We need the bearing housing for the tool spindle of a desktop assembler, one a year. It also holds a pen microscope.

Origin: on the front face of the head's plate, at its foot, in line with the spindle. The plate has M4 threads at x = 12.7, z = 12 and 47, and 3 mm dowels standing out 3 at x = 0, z = 6 and 47.

The spindle axis is 16 ahead. Its 6.35 shaft runs in two flanged bushes, 9.53 outside and 8 long, whose flanges (12.7) bear on faces at z = 16.7 and 52.3. Below, a 14.6 crown and a 12.7 collar turn, up to z = 15.1. The collar's set screw is reached from the front, 20° to the left. The tool presses with 32 N, which arrives upward on the lower flange.

The microscope barrel, 10.7, stands at x = 30.5, 13.5 ahead, and must be adjustable in height. Keep below z = 53 and within x = 55.

Both bushes must be in line, so they share one straight bore through a single body, reamed in one pass after printing. The flanges bear on its ends, 35.6 apart. The 32 N spreads over the lower flange's ring, about 43 mm², at 0.7 MPa, and PETG carries that.

The body is 24 deep. It is printed on its top, and the dowel holes are reamed in the same jig as the bore, so the spindle's place comes from the dowels and the two M4 screws only clamp. The push acts 16 ahead of the plate and adds roughly 13 N to the lower screw.

Below the bushes the body continues as a back wall and a right-hand leg, for the lower dowel and screw. The recess there has a radius of 8.2, which clears the crown by 0.9, and is open to the front left for the key.

An arm from z = 26.7 upward reaches right to x = 47.3. The barrel slides in an 11 mm bore, and a cross hole takes a threaded insert and clamping screw.

The model, in build123d:

```python
"""Spindle housing."""

from build123d import *

CLEAR = {2: 2.2, 2.5: 2.9, 3: 3.4, 4: 4.5, 5: 5.5}
LEAD_IN = 0.4
Z_PLATE_CHAMFER = 4.5
MOUNT_X = 12.7
HOUSING_SCREW_Z = (12, 47)
HEAD_DOWEL_D = 3
HOUSING_DOWELS = [(0, 6), (0, 47)]
HEAD_DOWEL_FIT = HEAD_DOWEL_D + 0.03
C_WALL = 3
SPINDLE_Y, CROWN_Z = -16, -3
HOUSING_R, HOUSING_FLANGE_X, HOUSING_ARM_X, HOUSING_ARM_Z, HOUSING_L = 8, 17.5, 47.3, 26.7, 35.6
SCOPE_AT = (30.5, -13.5, 3.5)
SCOPE_D = 10.7
SCOPE_SCREW_Z = 39.5
CROWN_D = 14.6
NOSE_TOP = 11
COLLAR_L = 7.1
END_PLAY = 0.04
BUSH_D = 9.525
BUSH_FLANGE_T = 1.6
HOUSING_LOW = NOSE_TOP + COLLAR_L + END_PLAY + BUSH_FLANGE_T
HOUSING_HIGH = HOUSING_LOW + HOUSING_L
UP, DOWN, LEFT, RIGHT, FORE, AFT = (0, 0, 1), (0, 0, -1), (-1, 0, 0), (1, 0, 0), (0, -1, 0), (0, 1, 0)
STANDING = (Align.CENTER, Align.CENTER, Align.MIN)


def facing(point, way):
    """A place whose z points along way."""
    return Plane(point, AFT if way[0] else RIGHT, way).location


def rods(points, way, d, length, mode=Mode.ADD):
    with Locations(*[facing(p, way) for p in points]):
        Cylinder(d / 2, length, align=STANDING, mode=mode)


def holes(points, way, d, depth):
    rods(points, way, d, depth, Mode.SUBTRACT)


def countersinks(points, way, d, mouth):
    with Locations(*[facing(p, way) for p in points]):
        Cone(mouth / 2, d / 2, (mouth - d) / 2, align=STANDING, mode=Mode.SUBTRACT)


def seats(points, way, d, depth):
    """Bores with a lead-in."""
    holes(points, way, d, depth)
    countersinks(points, way, d, d + 2 * LEAD_IN)


def upright(points, y):
    return [(x, y, z) for x, z in points]


low, high, front = CROWN_Z + HOUSING_LOW, CROWN_Z + HOUSING_HIGH, SPINDLE_Y - HOUSING_R
flange, c, room = HOUSING_FLANGE_X, Z_PLATE_CHAMFER, CROWN_D / 2 + 0.9
with BuildPart() as housing:
    with BuildSketch(Plane.XZ):
        Polygon((-HOUSING_R, 0), (flange - c, 0), (flange, c), (flange, HOUSING_ARM_Z - c), (flange + c, HOUSING_ARM_Z),
                (HOUSING_ARM_X, HOUSING_ARM_Z), (HOUSING_ARM_X, high), (-HOUSING_R, high), align=None)
    extrude(amount=-front)
    fillet(housing.edges().filter_by(Axis.Z).group_by(Axis.X)[-1], 5)
    fillet(housing.edges().filter_by(Axis.Z).group_by(Axis.X)[0].sort_by(Axis.Y)[0], HOUSING_R)
    with BuildSketch():  # recess round the lower collar and the crown nose
        with Locations((0, SPINDLE_Y)):
            Circle(room)
            Polygon((room, 0), (0, 6), (-9, 6), (-9, -9), (room, -9), align=None)
    extrude(amount=low, mode=Mode.SUBTRACT)
    seats([(0, SPINDLE_Y, high)], DOWN, BUSH_D, HOUSING_L)
    countersinks([(0, SPINDLE_Y, low)], UP, BUSH_D, BUSH_D + 2 * LEAD_IN)
    seats([(*SCOPE_AT[:2], high)], DOWN, SCOPE_D + 0.3, high)
    holes([(HOUSING_ARM_X, SCOPE_AT[1], SCOPE_SCREW_Z)], LEFT, 6, HOUSING_ARM_X - SCOPE_AT[0])
    holes([(MOUNT_X, 0, z) for z in HOUSING_SCREW_Z], FORE, CLEAR[4], -front)
    holes(upright(HOUSING_DOWELS, 0), FORE, HEAD_DOWEL_FIT, C_WALL + 2)

result = housing.part
```
